Shaft of a stepper motor with a brake and a belt pulley. Positions in mm from its encoder end.
- Encoder magnet: 6 mm across, 2.5 thick, to stand 1 proud of the end.
- Bearing 608 (bore 8): 5 to 12.
- Rotor (bore 11.8, pressed on): 19.5 to 50.5. Air gap 0.1; magnetic side pull about 2,900 N per mm off centre.
- Brake parts with a 9.5 bore: 63.3 to 87.5.
- Brake hub (bore 7.03): 88.2 to 97.5, located by a shoulder, with a 2 x 2 x 8 key centred at 92.85; then a 3 mm spacer.
- Bearing 607 (bore 7): 100.5 to 106.5.
- Pulley (bore 6.35): 108.5 to 127.1, two M3 set screws at 111.1.
- Belt pull: 110 N at 120.4. Torque: up to 1 N m.
- 5,000 a year.

Stiffness under the rotor decides the shape. With bearings 95 mm apart and the rotor 26.5 mm from one of them, a shaft 8.5 mm thick throughout would give 3EIL / (a²b²) = 4,300 N/mm, only 1.5 times the magnetic pull. So the shaft is 11.82 mm from the rear bearing to 61.5 mm, and necks to 8.5 mm only where it passes the brake.

It is turned from stainless 303, 127 mm long, and its seats are ground. The rotor presses on with 0.02 mm. Behind it a step to 8.007 mm takes the 608. Forward, the 8.5 mm neck ends in the hub's shoulder; a 7.007 mm seat then carries hub, spacer and 607. The key slot is 1.2 mm deep.

The pulley seat is 6.33 mm, with a flat 0.5 mm deep for one set screw. Belt pull bends the shaft most at the 607: 110 N x 16.9 mm gives 55 MPa. A recess 6 mm across and 1.5 mm deep in the rear end centres the encoder magnet.

The part in FreeCAD (millimetres):

```python
"""Motor shaft."""

import FreeCAD as App
import Part
from FreeCAD import Vector

LEAD_IN = 0.5  # chamfer on seats, spigots and shaft ends
EDGE = 0.3  # broken edge
BODY_L = 376.5
SCREW_D = 12
MOTOR_BEARING = (8, 22, 7)
OUTBOARD_BEARING = (7, 19, 6)
BEARING_FIT = 0.007
SHAFT_END_Y = 406
SEAT_PLAY = 0.02
FLAT_DEPTH = 0.5
BOSS_H = 9
BOX_Y = BODY_L + BOSS_H
NEMA_SHAFT = 6.35
PULLEY_Y = 387.5
CASE_L = 44
FRONT_BELL_L = 10
STACK_L = 35
REAR_BELL_L = 16.5
CASE_Y = BOX_Y - CASE_L
STACK_Y = CASE_Y - FRONT_BELL_L - STACK_L
BELL_Y = STACK_Y - REAR_BELL_L
REAR_SEAT_FLOOR = 3
WAVE_GAP = 1
FRONT_SPIGOT_L = 2
REAR_BEARING_Y = BELL_Y + REAR_SEAT_FLOOR + WAVE_GAP
OUTBOARD_Y = BOX_Y - OUTBOARD_BEARING[2]
ROTOR_SEAT_D = 11.8
ROTOR_PRESS = 0.02
SHAFT_NECK_D, SHAFT_NECK_Y = 8.5, CASE_Y - 1  # through the brake's magnet body
MAGNET_L = 20
POLE_Y = CASE_Y + FRONT_SPIGOT_L + MAGNET_L
BRAKE_GAP = 0.15
PLATE_T = 2.8
POST_L = 7
DISC_T = POST_L - PLATE_T - BRAKE_GAP
DISC_Y = POLE_Y + POST_L - DISC_T
HUB_CLEAR = 0.75
HUB_SPACER_L = 3
HUB_Y = DISC_Y + HUB_CLEAR  # the hub lies between a shoulder of the shaft and the outboard bearing's spacer
HUB_L = OUTBOARD_Y - HUB_SPACER_L - HUB_Y
KEY_W = 2
KEY_L = 8
KEY_SEAT = 1.2
KEY_Y = HUB_Y + HUB_L / 2
SHAFT_Y = 279
TARGET_D = 6
TARGET_SEAT = 1.5


def chamfered(corners):
    """The (diameter, z) points of an outline, with 45 degree chamfers at the corners that name one."""
    points = []
    for k, (d, z, *size) in enumerate(corners):
        if not size:
            points.append((d, z))
            continue
        for nd, nz, *_ in (corners[k - 1], corners[k + 1]):
            run = max(abs(nd - d) / 2, abs(nz - z))
            points.append((round(d + (nd - d) * size[0] / run, 3), round(z + (nz - z) * size[0] / run, 3)))
    return points


def motor_shaft_outline():
    rear, neck, hub, seat, end = (y - SHAFT_Y for y in (REAR_BEARING_Y + MOTOR_BEARING[2], SHAFT_NECK_Y, HUB_Y, PULLEY_Y, SHAFT_END_Y))
    journal, middle = MOTOR_BEARING[0] + BEARING_FIT, ROTOR_SEAT_D + ROTOR_PRESS
    outboard, d = OUTBOARD_BEARING[0] + BEARING_FIT, NEMA_SHAFT - SEAT_PLAY
    return chamfered([(0, 0), (journal, 0, EDGE), (journal, rear), (middle, rear, EDGE), (middle, neck, EDGE), (SHAFT_NECK_D, neck), (SHAFT_NECK_D, hub),
                      (outboard, hub), (outboard, seat), (d, seat), (d, end, LEAD_IN), (0, end)])


MOTOR_FLAT = (PULLEY_Y + 0.5 - SHAFT_Y, SHAFT_END_Y - SHAFT_Y, NEMA_SHAFT / 2 - FLAT_DEPTH)
KEY_FLOOR = OUTBOARD_BEARING[0] / 2 - KEY_SEAT


def half_section(outside):
    points = [Vector(d / 2, 0, z) for d, z in outside]
    return Part.Face(Part.makePolygon(points + points[:1]))


def flat_cutter(z0, z1, height):
    return Part.makeBox(SCREW_D, SCREW_D, z1 - z0, Vector(-SCREW_D / 2, height, z0))


def key_cutter():
    r, y = KEY_W / 2, KEY_FLOOR
    z0 = KEY_Y - SHAFT_Y - KEY_L / 2 + r
    z1 = KEY_Y - SHAFT_Y + KEY_L / 2 - r
    a, b, c, d = Vector(-r, y, z0), Vector(-r, y, z1), Vector(r, y, z1), Vector(r, y, z0)
    slot = Part.Wire([
        Part.LineSegment(a, b).toShape(),
        Part.Arc(b, Vector(0, y, z1 + r), c).toShape(),
        Part.LineSegment(c, d).toShape(),
        Part.Arc(d, Vector(0, y, z0 - r), a).toShape(),
    ])
    return Part.Face(slot).extrude(Vector(0, KEY_W, 0))


shaft = half_section(motor_shaft_outline()).revolve(Vector(0, 0, 0), Vector(0, 0, 1), 360)
shaft = shaft.cut(Part.makeCylinder(TARGET_D / 2, TARGET_SEAT))
shaft = shaft.cut(flat_cutter(*MOTOR_FLAT))
shaft = shaft.cut(key_cutter())

result = shaft
Part.show(result)
```
